This piece closes a toy quadcopter's body, arms and guard rings from above. Millimetres from floor and body centre; nose toward -y.

- Meet the frame at z=24.5: rings of radius 28 about (±42, ±42); arms 15 wide, 40° off x, blended into the rings with radius 2 and into the body with radius 5 (front arms) or 3 (rear arms); body half-outline 0/-33.5, 4/-32.4, 8/-29, 11.5/-24, 15/-18, 18/-12, 20/-4, 20.5/5, 19.7/14, 16.8/22, 12/28, 6.6/31.5, 0/33.
- Close each ring's inside from z=21.1, within radius 23.1, round three frame shields 4.4 wide, up to z=25.2, the first facing the arm. Clear blades of radius 20.5 by 1.5.
- Frame sockets, 1.35 wide, 2.15 deep: 25.6 from each rotor, square to the arm; also at y=-31.1 and y=30.6.
- Frame seats for 1.4x4 screws, 0.7 thick: z=21.6, 31 along the arm, 2.5 toward y=0; z=22.3, 25.6 outward.
- Hold down light strips (top z=26) and the board's tail (z=22.3, y=28.6).
- Pass light, survive 1.5 m falls, weigh under 8 g; 50,000 yearly.

Light has to pass and falls have to be survived, so I choose white PP, injection moulded with a 0.7 mm wall. That comes to about 7 g.

But for the frame's shields, the bore wall belongs to this piece, from z=21.1 to the ring's top, so no seam runs round inside the ring. Its radius of 22.25 mm clears the blades by 1.75 mm. Notches with 0.15 mm of play straddle the frame's shields.

Ten 1.4 mm pegs locate the shell. Three flats on each leave narrow crush ribs, so they press lightly into the 1.35 mm sockets. Eight 2.9 mm bosses take the screws: 4 - 0.7 = 3.3 mm enters, and the 1.1 mm pilots are 3.8 mm deep.

Ribs in the rings end at z=26.2, 0.2 mm above the light strips. Two 0.9 mm ribs under the canopy reach down to the board's tail and stop it from lifting. The canopy rises 11 mm over the seam in a half ellipse.

The part in build123d (millimetres):

```python
"""Upper shell."""

import math
from functools import cache
from build123d import *

HALF = 42  # half the distance between neighbouring rotors
CORNERS = [(1, -1), (1, 1), (-1, 1), (-1, -1)]  # front left, rear left, rear right, front right
ARM_ANGLE = 40  # of each arm, from the x axis
SEAM = 24.5  # the two shells meet at their widest line
WALL = 0.7
DRAFT = 1
RIB_DRAFT = 0.6
LEAD_IN = 0.3
OUTLINE = [(0, -33.5), (4, -32.4), (8, -29), (11.5, -24), (15, -18), (18, -12), (20, -4), (20.5, 5), (19.7, 14), (16.8, 22), (12, 28), (6.6, 31.5), (0, 33)]
APEX_Y = 5
CANOPY_H, CANOPY_FULL = 11, 2  # height, and how full the section is (2 is an ellipse)
BELLY_H, BELLY_FULL = 7, 2.6
BODY_LEAN = 0.03  # draft at the seam
FRONT_BLEND, REAR_BLEND, RING_BLEND = 5, 3, 2  # where the arms flow into body and rings
ARM_W, ARM_H, ARM_END = 15, 4.8, 44  # the end is measured from the rotor
RING_R, BORE_R, RING_H, BORE_EDGE = 28, 22.25, 6.8, 1.1
RING_MID = RING_R - RING_H / 2
RING_BOTTOM, RING_TOP = SEAM - RING_H / 2, SEAM + RING_H / 2
FLOOR_R = BORE_R + WALL + 0.15  # the frame's ring floor ends just outside the shell's bore wall
LUG_R = FLOOR_R + WALL
PEG_R, PEG_ANGLES = 25.6, (90, 270)
PEG_D = 1.4
PEG_FLAT = 0.1
PEG_L = 1.9
SPOKE_GAP = 0.15
SHIELD_W, SHIELD_TOP = 4.4, 25.2  # each spoke ends in a shield, flush in a notch of the bore wall
STAY_X, STAY_Y, STAY_T = 4.5, 27.7, 0.9  # ribs of frame and shell grip the board's tail behind socket and switch
SCREW_L = 4
PILOT_D = 1.1
BOSS_D = 2.9
ARM_SCREW_X, ARM_SCREW_Y, ARM_SCREW_Z = 31, 2.5, 21.6
RING_SCREW_Z, PILOT_SPARE = 22.3, 0.5  # one screw closes each ring at its outermost point
STRIP_W = 3
STRIP_Z, STRIP_PLAY = RING_SCREW_Z + WALL, 0.1
BOARD_Z, BOARD_T, BOARD_X = 21.5, 0.8, 13
BOARD_TOP = BOARD_Z + BOARD_T
BOARD_EDGE = [(3.5, -19.6), (9, -18), (BOARD_X, -13), (BOARD_X, 13), (9.6, 20), (9.6, 26.6), (7.4, 28.6)]


def slope(degrees):
    return math.tan(math.radians(degrees))


def station(sx, sy):
    """A rotor's place on the floor, with x along its arm toward the body."""
    return Location((sx * HALF, sy * HALF, 0), math.degrees(math.atan2(-sy * slope(ARM_ANGLE), -sx)))


STATIONS = [station(*c) for c in CORNERS]
ARM_SCREWS = [station(sx, sy) * Pos(ARM_SCREW_X, sx * sy * ARM_SCREW_Y) for sx, sy in CORNERS]
RING_SCREWS = [s * Rot(0, 0, 180) * Pos(PEG_R, 0) for s in STATIONS]
BODY_PEGS = [Location((0, OUTLINE[0][1] + RING_R), -90), Location((0, OUTLINE[-1][1] - RING_R), 90)]  # nose and tail, as far inside the rim as in a ring


def turned(profile, angle=360):
    """The (radius, height) profile turned about z, evenly to both sides of +x."""
    with BuildPart() as part:
        with BuildSketch(Plane.XZ.rotated((0, 0, -angle / 2 if angle < 360 else 45))):
            Polygon(*profile, align=None)
        revolve(axis=Axis.Z, revolution_arc=angle)
    return part.part


def blade_of_draft(thick, z0, z1, reach=40):
    """A wall along x, this thick at z0, that grows with a rib's draft toward z1."""
    root = thick / 2 + abs(z1 - z0) * slope(RIB_DRAFT)
    with BuildPart() as wall:
        with BuildSketch(Plane.YZ):
            Polygon((-thick / 2, z0), (thick / 2, z0), (root, z1), (-root, z1), align=None)
        extrude(amount=reach, both=True)
    return wall.part


def rib(profile, thick, tip, root):
    """A drafted rib with this (x, z) profile, thinnest at the height of its tip."""
    with BuildPart() as part:
        with BuildSketch(Plane.XZ):
            Polygon(*profile, align=None)
        extrude(amount=thick + 1, both=True)
        add(blade_of_draft(thick, tip, root), mode=Mode.INTERSECT)
    return part.part


@cache
def dome(side, inset=0):
    """Canopy or belly: the outline shrinks toward the apex, level by level."""
    height, full = (CANOPY_H, CANOPY_FULL) if side > 0 else (BELLY_H, BELLY_FULL)
    half = Edge.make_spline([Vector(*p) for p in OUTLINE], [Vector(1, 0), Vector(-1, 0)], scale=False)
    apex, steps, levels = Vector(0, APEX_Y), 24, (0, 10, 20, 30, 40, 50, 60, 70, 80, 87)
    rims = [(half @ (k / steps), half % (k / steps)) for k in range(steps + 1)]

    def point(rim, way, level):
        outer = []
        for angle in (level, level + 0.2):
            rise, spread = (f(math.radians(angle)) ** (2 / full) for f in (math.sin, math.cos))
            outer.append(apex + (rim - apex) * spread * (1 - BODY_LEAN * rise) + Vector(0, 0, height * rise))
        return outer[0] - way.cross(outer[1] - outer[0]).normalized() * inset

    def at_height(rim, way, z):
        low, high = 0, 89
        for _ in range(14):
            middle = (low + high) / 2
            low, high = (middle, high) if point(rim, way, middle).Z < z else (low, middle)
        return point(rim, way, low)

    contours = []
    for level in levels:
        z = max(point(*rims[steps // 2], level).Z, 0)
        points = [Vector(p.X, p.Y, SEAM + side * z) for p in (at_height(*rim, z) for rim in rims)]
        points += [Vector(-p.X, p.Y, p.Z) for p in points[-2:0:-1]]
        contours.append(Wire([Edge.make_spline(points, periodic=True, parameters=list(range(len(points) + 1)))]))
    return Solid.make_loft(contours)


def arm(side, inset=0):
    flat, r = (ARM_W - ARM_H) / 2, ARM_H / 2 - inset
    with BuildPart() as part:
        with BuildSketch(Plane.YZ.offset(RING_MID)):
            with BuildLine():
                Line((-flat - r, SEAM), (flat + r, SEAM))
                RadiusArc((flat + r, SEAM), (flat, SEAM + side * r), -side * r)
                Line((flat, SEAM + side * r), (-flat, SEAM + side * r))
                RadiusArc((-flat, SEAM + side * r), (-flat - r, SEAM), -side * r)
            make_face()
        extrude(amount=ARM_END - RING_MID)
    return part.part


def ring(side, inset=0):
    """Half a guard ring. The upper half carries the whole bore wall; the lower one is open toward it."""
    r = RING_H / 2 - inset
    crown, foot = SEAM + side * r, BORE_R + inset
    with BuildPart() as part:
        with BuildSketch(Plane.XZ.rotated((0, 0, 45))) as section:
            with BuildLine():
                RadiusArc((RING_MID + r, SEAM), (RING_MID, crown), -side * r)
                if side > 0:
                    skirt = [(foot, RING_BOTTOM), (RING_MID, RING_BOTTOM), (RING_MID, SEAM)]
                    Polyline((RING_MID, crown), (foot + (crown - RING_BOTTOM) * slope(DRAFT), crown), *skirt, (RING_MID + r, SEAM))
                else:
                    Polyline((RING_MID, crown), (FLOOR_R - inset, crown), (FLOOR_R - inset, SEAM), (RING_MID + r, SEAM))
            make_face()
            if side > 0:
                fillet(section.vertices().group_by(Axis.Y)[-1].sort_by(Axis.X)[0], BORE_EDGE - inset)
        revolve(axis=Axis.Z)
    return part.part


@cache
def hull(side, inset=0):
    """Body, arms and rings of one shell as a solid, blended into each other."""
    def off_seam(edges):
        return [e for e in edges if 0.1 < side * ((e @ 0.5).Z - SEAM) < RING_H / 2]

    with BuildPart() as guard:
        add([hoop := ring(side, inset), stem := arm(side, inset)])
        fillet(off_seam(new_edges(hoop, stem, combined=guard.part)), RING_BLEND + inset)
    with BuildPart() as whole:
        add(dome(side, inset))
        with Locations(*STATIONS):
            add(guard.part)
        for end, radius in ((-1, FRONT_BLEND), (1, REAR_BLEND)):
            body = whole.faces().filter_by(GeomType.BSPLINE).sort_by(SortBy.AREA)[-1]
            fillet([e for e in off_seam(body.edges()) if end * (e @ 0.5).Y > APEX_Y], radius + inset)
    return whole.part


def shield_outline(gap=0):
    """A bar along x, as wide and high as the shield on a spoke's end, or with a gap as its notch."""
    half, top = SHIELD_W / 2 + gap, SHIELD_TOP + gap
    lean = (top - RING_BOTTOM) * slope(DRAFT)
    with BuildPart() as bar:
        with BuildSketch(Plane.YZ.offset(BORE_R - 1)) as section:
            Polygon((-half, RING_BOTTOM), (half, RING_BOTTOM), (half - lean, top), (lean - half, top), align=None)
            fillet(section.vertices().group_by(Axis.Y)[-1], 0.4 + gap)
        extrude(amount=LUG_R - BORE_R + 1)
    return bar.part


def spoke_notches():
    """The notches by which one bore wall straddles its spokes' shields."""
    with BuildPart() as notches:
        with PolarLocations(0, 3):
            add(shield_outline(SPOKE_GAP))
    return notches.part


def pilot(depth):
    """A core pin for a tapping screw, going up from z = 0, with its lead-in."""
    return turned([(0, 0), (PILOT_D / 2 + 0.2, 0), (PILOT_D / 2, LEAD_IN), (PILOT_D / 2, depth), (0, depth)])


def peg():
    """A peg on +x, with a rib to the outer wall as its shoulder. The skin cuts it to height."""
    tip, top, r = SEAM - PEG_L, SEAM + CANOPY_H / 2, PEG_D / 2
    with BuildPart() as part:
        with Locations((PEG_R, 0)):
            add(turned([(0, tip), (r - 0.2, tip), (r, tip + LEAD_IN), (r, SEAM), (r + 0.08, top), (0, top)]))
            with PolarLocations(r - PEG_FLAT, 3, 60), Locations((0, 0, SEAM)):
                Box(PEG_D, PEG_D, PEG_L, align=(Align.MIN, Align.CENTER, Align.MAX), mode=Mode.SUBTRACT)
        add(rib([(PEG_R, SEAM), (RING_R, SEAM), (RING_R, top), (PEG_R, top)], WALL, SEAM, top))
    return part.part


def boss(z, top):
    r = BOSS_D / 2
    return turned([(0, z), (r - 0.2, z), (r, z + 0.2), (r + 0.05, top), (0, top)])


def under_seam(radius):
    return turned([(0, RING_BOTTOM), (radius, RING_BOTTOM), (radius, SEAM), (0, SEAM)])


def ring_top_fittings():
    """Two pegs and a screw boss in one ring, each with a rib that holds the light strip down."""
    over = STRIP_Z + STRIP_W + 2 * STRIP_PLAY
    with BuildPart() as fittings:
        with Locations(*[Rot(0, 0, a) for a in PEG_ANGLES]):
            add(peg())
        with Locations((-PEG_R, 0)):
            add(boss(RING_SCREW_Z + WALL, RING_TOP))
        add(rib([(-RING_R, SEAM), (-PEG_R, SEAM), (-PEG_R, RING_TOP), (-RING_R, RING_TOP)], BOSS_D - 0.4, SEAM, RING_TOP))
        with Locations(*[Rot(0, 0, a) for a in (*PEG_ANGLES, 180)]):
            add(rib([(BORE_R, over), (PEG_R, over), (PEG_R, RING_TOP), (BORE_R, RING_TOP)], WALL + 0.1, over, RING_TOP))
        add(ring(1, WALL / 2) + under_seam(RING_R), mode=Mode.INTERSECT)
    return fittings.part


@cache
def make_upper_shell():
    boss_z, ceiling, crown = ARM_SCREW_Z + WALL, SEAM + ARM_H / 2 - WALL, SEAM + CANOPY_H
    stay = [(STAY_Y, BOARD_TOP), (BOARD_EDGE[-1][1], BOARD_TOP), (BOARD_EDGE[-1][1] + LEAD_IN, SEAM), (OUTLINE[-1][1], SEAM), (OUTLINE[-1][1], crown), (STAY_Y - LEAD_IN, crown)]
    with BuildPart() as canopy_fittings:
        with Locations(*BODY_PEGS):
            add(peg())
        with Locations(*[Location((x, 0), 90) for x in (-STAY_X, STAY_X)]):
            add(rib(stay, STAY_T, BOARD_TOP, crown))
        add(dome(1, WALL / 2) + under_seam(HALF), mode=Mode.INTERSECT)
    with BuildPart() as shell:
        add(hull(1))
        add(hull(1, WALL), mode=Mode.SUBTRACT)
        add(canopy_fittings.part)
        with Locations(*STATIONS):
            add(spoke_notches(), mode=Mode.SUBTRACT)
            add(ring_top_fittings())
        with Locations(*ARM_SCREWS):
            add(boss(boss_z, ceiling + WALL / 2))
        for places, z in ((ARM_SCREWS, ARM_SCREW_Z), (RING_SCREWS, RING_SCREW_Z)):
            with Locations(*places), Locations((0, 0, z + WALL)):
                add(pilot(SCREW_L - WALL + PILOT_SPARE), mode=Mode.SUBTRACT)
    return shell.part


result = make_upper_shell()
```
